Design the vertical shaft that carries a flying dolly's camera head and lets it pan endlessly. Heights are from the top of the head's cross tube, z = 0.

- Cross tube: 40 mm wide, 2 mm wall, with a 20 mm centre hole and four 5.5 mm holes at x ±17, y ±11 for screws from below.
- Frame: starts at z = 15, with a 32 mm hole up to z = 59.
- Two bearings, bore 25: inner rings at z = 65 to 77 and 93 to 105, with a spacer between.
- Drive pulley: bore 25, z = 105 to 129, keyway for an 8 × 7 key.
- Encoder: bore 20, z = 140 to 154.

Bearings, spacer and pulley must be clamped together endwise. Four leads of up to 3.5 mm pass up the middle. The head weighs 10 kg; sideways acceleration bends the shaft by 16 N m at the lower bearing, and the drive peaks at 11 N m. Outdoors, twelve a year.

One turned piece keeps the flange square to the journals. I use stainless 303, as the lower end is open to the weather.

A 19.97 mm pilot, 1.8 mm long, centres the head in its tube wall. The flange above it is 52 mm across and 10 mm thick, with four M5 threads, and ends 5 mm below the frame. Two flats 39 mm apart keep it within the tube's width.

A 30 mm neck passes the frame's hole and forms the shoulder for the lower bearing at z = 65. The 25 mm journal follows, with a keyway 4 mm deep, then an M25 × 1.5 thread for a lock nut that clamps the stack. A 6 mm slot takes the tab of its washer, so the nut can't work loose. The top is 19.98 mm for the encoder.

The bore is 13 mm for the leads. At the start of the journal 16 N m gives about 11 MPa, so the hole costs nothing that matters.

CAD program (CadQuery, mm):

```python
"""Pan shaft. z is the height over the yoke. M25 x 1.5 for the KM5 nut, slotted for its washer's tab; keyway for an 8 x 7 key."""

import cadquery as cq

TILT_Z = 144
YOKE_TOP = TILT_Z + 324
FRAME_FOOT = YOKE_TOP + 15
TUBE, WALL = 40, 2
BASE_THICK = 4
BASE_Z = FRAME_FOOT + TUBE
BASE_TOP = BASE_Z + BASE_THICK
PAN_BORE, PAN_JOURNAL, PAN_SHOULDER, PAN_TOP, PAN_FLANGE, PAN_FLANGE_THICK, PAN_PILOT = 13, 25, 30, 20, 52, 10, 20
PAN_LOWER, PAN_NUT, PAN_THREAD_END, PAN_END = (BASE_TOP + z for z in (6, 70, 80, 94))  # heights on the shaft
PAN_FLATS = TUBE - 1
TAB_SLOT = 6
TAB_SLOT_DEPTH = 2.3
PAN_SCREWS = [(x, y) for x in (-17, 17) for y in (-11, 11)]
KEY = 8
KEY_LENGTH = 18
KEY_Z = BASE_TOP + 57
KEY_DEPTH = 4
LEAD_IN = 0.4
CLEAR = 0.01  # between the tab slot's round end and the shoulder of the thread's undercut


def stepped(start, outside, inside, edge=LEAD_IN):
    """The half section of a turned piece: (diameter, end) from z = start upward, outside and inside, with its edges broken."""
    def run(steps):
        ends = [start, *(z for _, z in steps)]
        return [cq.Vector(d / 2, z) for k, (d, _) in enumerate(steps) for z in ends[k:k + 2]]
    sharp = run(outside) + run(inside)[::-1]
    points = []
    for a, b, c in zip(sharp[-1:] + sharp, sharp, sharp[1:] + sharp[:1]):
        if (b - a).cross(c - b).z > 0 and min((b - a).Length, (c - b).Length) > 2.2 * edge:
            points += [b + (a - b).normalized() * edge, b + (c - b).normalized() * edge]
        else:
            points.append(b)
    return [(p.x, p.y) for p in points]


steps = [(PAN_PILOT - 0.03, YOKE_TOP), (PAN_FLANGE, YOKE_TOP + PAN_FLANGE_THICK), (PAN_SHOULDER, PAN_LOWER), (PAN_JOURNAL, PAN_NUT - 3), (PAN_JOURNAL - 2.2, PAN_NUT), (PAN_JOURNAL, PAN_THREAD_END), (PAN_TOP - 0.02, PAN_END)]
shaft = (
    cq.Workplane("XZ")
    .polyline(stepped(0.2 - WALL, [(d, z - YOKE_TOP) for d, z in steps], [(PAN_BORE, PAN_END - YOKE_TOP)]))
    .close()
    .revolve(360, (0, 0), (0, 1))
)

flats = (
    cq.Workplane("XY")
    .rarray(1, PAN_FLATS + PAN_FLANGE, 1, 2)
    .rect(PAN_FLANGE, PAN_FLANGE)
    .extrude(PAN_FLANGE_THICK)
)
screws = cq.Workplane("XY").pushPoints(PAN_SCREWS).circle(5 / 2).extrude(PAN_FLANGE_THICK)
keyway = (
    cq.Workplane(cq.Plane((0, PAN_JOURNAL / 2 - KEY_DEPTH, KEY_Z - YOKE_TOP), (0, 0, 1), (0, 1, 0)))
    .slot2D(KEY_LENGTH, KEY)
    .extrude(KEY_DEPTH + 1)
)
tab_slot = (
    cq.Workplane(cq.Plane((0, TAB_SLOT_DEPTH - PAN_JOURNAL / 2, PAN_THREAD_END - YOKE_TOP), (0, 0, 1), (0, -1, 0)))
    .slot2D(2 * (PAN_THREAD_END - PAN_NUT - CLEAR) + TAB_SLOT, TAB_SLOT)
    .extrude(TAB_SLOT_DEPTH + 1)
)

result = shaft.cut(flats).cut(screws).cut(keyway).cut(tab_slot)
```
